We need 600,000 a year of the radial wires that carry the front grille of a fan's guard, twelve to a fan. Each runs from the centre to a hoop of flat wire, 6 mm wide and 436 mm inside, and meets it 3 mm above the hoop's rear edge, which is the datum. At the centre a flat plate 75.6 mm across lies on the wires' front, 49 mm above the datum. A spiral of 1.3 mm wire is welded across their front as well, to keep a 12 mm test finger out. Behind them a 386 mm impeller turns, reaching up to about 16 mm above the datum. The rear half of the guard carries the loads; these wires only hold the grille. Visible, bright, used indoors.

Since the rib only holds the grille, 2 mm mild-steel wire is enough. It is soft to bend and low in carbon, so it resistance-welds at every crossing, and the whole basket is chromed afterwards.

The inner end starts at 26 mm radius, which puts nearly 12 mm of wire under the centre plate. From there it runs flat at 48 mm, then falls gently to about 42 mm at 172 mm radius, so the front is a shallow dish well clear of the blades. A wide 40 mm bend turns it down towards the hoop, and the spiral can follow that curve. A last tight bend gives a short straight end, square to the hoop's inner face, which it meets at mid-width for a butt weld. All bends lie in one plane, so a CNC wire former makes the rib in one pass with no turning of the wire.

The model, in FreeCAD:

```python
"""Rib."""

import math

import FreeCAD as App
import Part
from FreeCAD import Vector

RIM_R = 221
RIM_T = 3
RIM_W = 6
RIB_D = 2
DEPTH = 48
RIB_PROFILE = [(26, DEPTH), (64, DEPTH, 200), (199, 41, 40), (212, RIM_W / 2, 2.5), (RIM_R - RIM_T, RIM_W / 2)]


def rib_path(points):
    """A line through the corners; a third number rounds that corner."""
    edges = []
    last = Vector(points[0][0], 0, points[0][1])
    for before, (x, z, radius), after in zip(points, points[1:-1], points[2:]):
        corner = Vector(x, 0, z)
        back = (Vector(before[0], 0, before[1]) - corner).normalize()
        ahead = (Vector(after[0], 0, after[1]) - corner).normalize()
        half = back.getAngle(ahead) / 2
        setback = radius / math.tan(half)
        start = corner + back * setback
        end = corner + ahead * setback
        middle = corner + (back + ahead).normalize() * (radius / math.sin(half) - radius)
        edges.append(Part.LineSegment(last, start).toShape())
        edges.append(Part.Arc(start, middle, end).toShape())
        last = end
    edges.append(Part.LineSegment(last, Vector(points[-1][0], 0, points[-1][1])).toShape())
    return Part.Wire(edges)


line = rib_path(RIB_PROFILE)
d = RIB_D

profile = Part.Wire(Part.makeCircle(d / 2, Vector(RIB_PROFILE[0][0], 0, DEPTH), Vector(1, 0, 0)))
result = line.makePipeShell([profile], True, False)
Part.show(result)
```
